This is the load-bearing keel of an above-knee prosthetic foot, hidden in a foam shell inside a shoe. All positions are from the ankle pin's axis. The pin is 12 mm thick and 42.9 mm long, with a washer screwed on each end. An ankle lever, 32 mm wide over its bushes, rocks on it until it lands on the keel, at 10 and 14 degrees. Two 25 mm rubber springs, centred 50 mm below the pin, need flat walls 30.2 mm behind it and 36 mm ahead. The lever lands on these same walls, by a peg inside each spring. The foam sole carries the underside 86 mm below the pin at the forefoot and 73 mm at the heel. The shell has room 195 mm ahead and 60 mm behind. Each step puts 1.2 kN on the ball, 140 mm ahead; a single test puts 4,130 N at 160 mm. The foot gets damp. We need 300 a year.

The test load decides the section, so I mill the keel in one piece from 7075-T6 plate, with the grain along the foot. The forefoot is a leaf 54 mm wide that grows from 2.5 mm at the tip to about 6.7 mm at 122 mm ahead of the pin. There the test makes 157 N m, or about 400 MPa, and the worst point of the keel reaches 470. 7075-T6 typically yields at 503, but plate thick enough for this keel is guaranteed less: about 440 at 60 mm and 360 at 100 mm. So the keel must be cut on its side from 60 mm plate, and only from a batch whose certificate shows at least 480 along the grain. No hole weakens that stretch; a slot 3.2 mm wide splits only the front 35 mm.

Toward the ankle the leaf rises into an I-beam with a 3 mm web. Behind it a well 32.2 mm wide takes the lever with 0.1 mm a side, and its end walls, 4 and 8 mm thick, carry the rubber springs. The well's 3.5 mm corners leave these walls flat for 25.2 mm. Corners of 5.6 mm would leave only 21 mm, and the rims of the springs would climb them by up to 0.4 mm. The small corners need a long 6 mm cutter, which works from above and below. In the test the lever presses on the rear wall with 4,130 x 160 / 50 N, or 13.2 kN, which would bend a 6 mm wall across the foot to about 450 MPa. In a keel cut on its side this pull runs through the plate's thickness, where the alloy yields below 440, whatever the certificate shows along the grain. So the wall is 8 mm thick, which brings it to about 250 MPa. Its back stands 38.2 mm behind the pin, and I ask the shell's designer to cut the foam's pocket to that. The ears are 43 mm across, just longer than the pin, so the washers seat on them. A 32 mm window in each flank shows the front spring, but at most 2.5 mm of the rear one, which is checked from below, where the well is open. The finish is paint, because an anodised layer would start cracks.

The part in CadQuery (millimetres):

```python
"""Toe spring. The keel: a leaf under the toes, an I-beam under the instep, and a well for the rocker (the ankle lever) between two ears.

The origin lies 111 mm straight below the ankle pin's axis; -Y is ahead and +Z is up.
"""

import math
import cadquery as cq

SIDES = (1, -1)


def sin(degrees):
    return math.sin(math.radians(degrees))


def cos(degrees):
    return math.cos(math.radians(degrees))


FLEX_Z = 111
FLEX_D = 12
ROCKER_HALF = 15
PADDLE_HALF = 5.5


class Buffer:
    """A rubber spring between the paddle, which is the ankle lever's lower end, and a wall of the keel."""

    def __init__(self, side, free, squeeze):
        self.side = side  # 1 behind the paddle
        self.free = free
        self.squeeze = squeeze

    @property
    def length(self):
        return self.free - self.squeeze

    @property
    def wall(self):
        return self.side * (PADDLE_HALF + self.length)


TOE_BUFFER, HEEL_BUFFER = Buffer(1, 25, 0.3), Buffer(-1, 32, 1.5)  # 500 and 110 N/mm
TOE_WIDTH, TOE_CORNER, TOE_SPLIT, TOE_Y, TOE_Z, ARCH_Y, PAD_Y, HEEL_Y, HEEL_Z = 54, 16, (3.2, 70), -186, 25, -122, 40, 55, 38
LEAF = [(TOE_Y, TOE_Z + 2.5), (ARCH_Y, TOE_Z + 6.8)]  # its upper face
KEEL_HALF, KEEL_WAIST, KEEL_EAR_R, KEEL_EAR_X, KEEL_WEB, KEEL_FLANGE = 18.5, (-112, -62), 12, 21.5, 3, 2.5
# The well's corners leave its end walls flat for the 25 mm buffers; the rear wall is the thicker, as it takes 13.2 kN in the test
WELL_HALF, WELL_CORNER, WEB_CORNER, KEEL_FRONT, KEEL_BACK = ROCKER_HALF + 1.1, 3.5, 5.6, HEEL_BUFFER.wall - 4, TOE_BUFFER.wall + 8
INSTEP_SLOPE, INSTEP_FOOT, BACK_SLOPE, BACK_TOP = 42, 34.5, -58, 76


def ear_line(slope, z, inset=0):
    """A point of the side view, on the line that leaves the keel's ear at this slope."""
    return ((z - FLEX_Z) * cos(slope) - KEEL_EAR_R + inset) / sin(slope), z


def arch(y, rise=0):
    """A point of the side view, so far over the keel's sloping underside."""
    return y, TOE_Z + (y - ARCH_Y) * (HEEL_Z - TOE_Z) / (PAD_Y - ARCH_Y) + rise


HEEL_LIP = [(HEEL_Y, HEEL_Z + 3), (KEEL_BACK, HEEL_Z + 6.5)]
KEEL_SIDE = [(TOE_Y, TOE_Z, 1), (ARCH_Y, TOE_Z, 200), (PAD_Y, HEEL_Z), (HEEL_Y, HEEL_Z, 1), (*HEEL_LIP[0], 1), (*HEEL_LIP[1], 8), (KEEL_BACK, BACK_TOP),
             *[ear_line(slope, FLEX_Z + KEEL_EAR_R * cos(slope)) for slope in (BACK_SLOPE, INSTEP_SLOPE)], (*ear_line(INSTEP_SLOPE, INSTEP_FOOT), 40), LEAF[1], (*LEAF[0], 1)]
WEB_SIDE = [(*ear_line(INSTEP_SLOPE, 29, KEEL_FLANGE), 7.5), (*arch(KEEL_FRONT, KEEL_FLANGE), WEB_CORNER), (KEEL_FRONT, 87.8, WEB_CORNER)]
KEEL_WINDOW = (-8, 69, 32)  # place and diameter; the front buffer is checked through it
SOCK_TOP = 136


def outline(corners):
    """A polygon; a third number rounds that corner."""
    points = [c[:2] for c in corners]
    sketch = cq.Sketch().polygon(points + points[:1])
    for corner in corners:
        if len(corner) == 3:
            nearest = cq.selectors.NearestToPointSelector((*corner[:2], 0))
            sketch = sketch.reset().vertices(nearest).fillet(corner[2])
    return sketch.reset()


def across(corners, half=70):
    """A side view (y, z) drawn out to both sides."""
    return cq.Workplane("YZ", origin=(-half, 0, 0)).placeSketch(outline(corners)).extrude(2 * half)


def keel_plan():
    side = [(TOE_WIDTH / 2, TOE_Y, TOE_CORNER), (TOE_WIDTH / 2, KEEL_WAIST[0], 60), (KEEL_HALF, KEEL_WAIST[1], 60), (KEEL_HALF, HEEL_Y, TOE_CORNER)]
    return outline([(s * x, y, r) for s in SIDES for x, y, r in side[::s]])


part = across(KEEL_SIDE).intersect(cq.Workplane("XY").placeSketch(keel_plan()).extrude(SOCK_TOP))
part = part.union(cq.Workplane("YZ", origin=(-KEEL_EAR_X, 0, FLEX_Z)).circle(KEEL_EAR_R).extrude(2 * KEEL_EAR_X))

for s in SIDES:
    part = part.cut(cq.Workplane("YZ", origin=(s * KEEL_WEB / 2, 0, 0)).placeSketch(outline(WEB_SIDE)).extrude(s * TOE_WIDTH))

well = (
    cq.Workplane("XY", origin=(0, (TOE_BUFFER.wall + HEEL_BUFFER.wall) / 2, 0))
    .box(2 * WELL_HALF, TOE_BUFFER.wall - HEEL_BUFFER.wall, SOCK_TOP, centered=(True, True, False))
    .edges("|Z")
    .fillet(WELL_CORNER)
)
split = cq.Workplane("XY", origin=(0, TOE_Y, 0)).slot2D(TOE_SPLIT[1], TOE_SPLIT[0], 90).extrude(SOCK_TOP)
window = (
    cq.Workplane("YZ", origin=(-TOE_WIDTH / 2, *KEEL_WINDOW[:2]))
    .circle(KEEL_WINDOW[2] / 2)
    .extrude(TOE_WIDTH)
)
part = part.cut(well).cut(split).cut(window)

result = (
    part.copyWorkplane(cq.Workplane("YZ", origin=(KEEL_EAR_X, 0, FLEX_Z)))
    .pushPoints([(0, 0)])
    .cskHole(FLEX_D, FLEX_D + 0.8, 90)
)
```
